A swivel castor has to be joined to the narrow lower edge of a robot's suspension arm. The arm's seat is flat, 20 mm wide and 80 mm long, with three M5 threads, 14 mm deep, on its centre line at a pitch of 27 mm. The castor's top plate measures 77 × 67 mm, with its long side along the arm, and has four holes for M8 bolts at 61.5 × 51.5 mm; it must lie flat against the part, centred under the middle thread. If the drive wheel hangs over a gap, the castor takes 200 N, doubled to 400 N for a jolt, and its wheel may stand 30 mm to one side. It works indoors over damp floors, and 200 are needed a year.

The arm is 20 mm wide but the castor's bolts stand 51.5 mm apart across it, so a plate has to bridge the two. I laser-cut it from 4 mm S235 to the castor's own 77 × 67 mm outline, and powder coat it against damp.

Three countersunk M5 screws enter from below. Their heads are 3.1 mm deep, so they sink fully into 4 mm and the castor plate lies flat over them.

With 400 N standing 30 mm off centre, the plate tips about the arm's edge, 10 mm out. The screws must hold 400 × 20 / 10 = 800 N between them, or about 270 N each.

The four 9 mm bolt holes lie 15.75 mm outside the arm's faces, which leaves room for M8 nuts on top.

The part in FreeCAD (millimetres):

```python
"""Castor shoe."""

import FreeCAD as App
import Part
from FreeCAD import Vector

UP = Vector(0, 0, 1)
SIDES = (-1, 1)
PLATE_T = 4
CLEAR = {3: 3.4, 4: 4.5, 5: 5.5, 6: 6.6, 8: 9.0}
SUNK_HEAD = 2.24  # ISO 10642 head over the thread's diameter


def clearance(at, along, m, depth):
    return [Part.makeCylinder(CLEAR[m] / 2, depth, p, along) for p in at]


def sunk(at, along, m, depth):
    r, sink = CLEAR[m] / 2, round(SUNK_HEAD * m + 0.1, 1)
    heads = [Part.makeCone(sink / 2, r, sink / 2 - r, p, along) for p in at]
    return clearance(at, along, m, depth) + heads


def level(points, z):
    return [Vector(p[0], p[1], z) for p in points]


def grid(a, b):
    return [(i * a / 2, k * b / 2) for i in SIDES for k in SIDES]


CASTOR_PLATE, CASTOR_HOLES = (77, 67), (61.5, 51.5)
SHOE_SCREWS = [(0, k * 27) for k in (-1, 0, 1)]
SHOE_HOLES = clearance(level(grid(*CASTOR_HOLES[::-1]), 0), UP, 8, PLATE_T) + sunk(level(SHOE_SCREWS, 0), UP, 5, PLATE_T)

length, width = CASTOR_PLATE
shoe = Part.makeBox(width, length, PLATE_T, Vector(-width / 2, -length / 2, 0))
shoe = shoe.makeFillet(6, [e for e in shoe.Edges if e.BoundBox.ZLength > PLATE_T / 2])
shoe = shoe.cut(Part.makeCompound(SHOE_HOLES[:4]))
for hole in SHOE_HOLES[4:]:
    shoe = shoe.cut(hole)

result = shoe.removeSplitter()
Part.show(result)
```
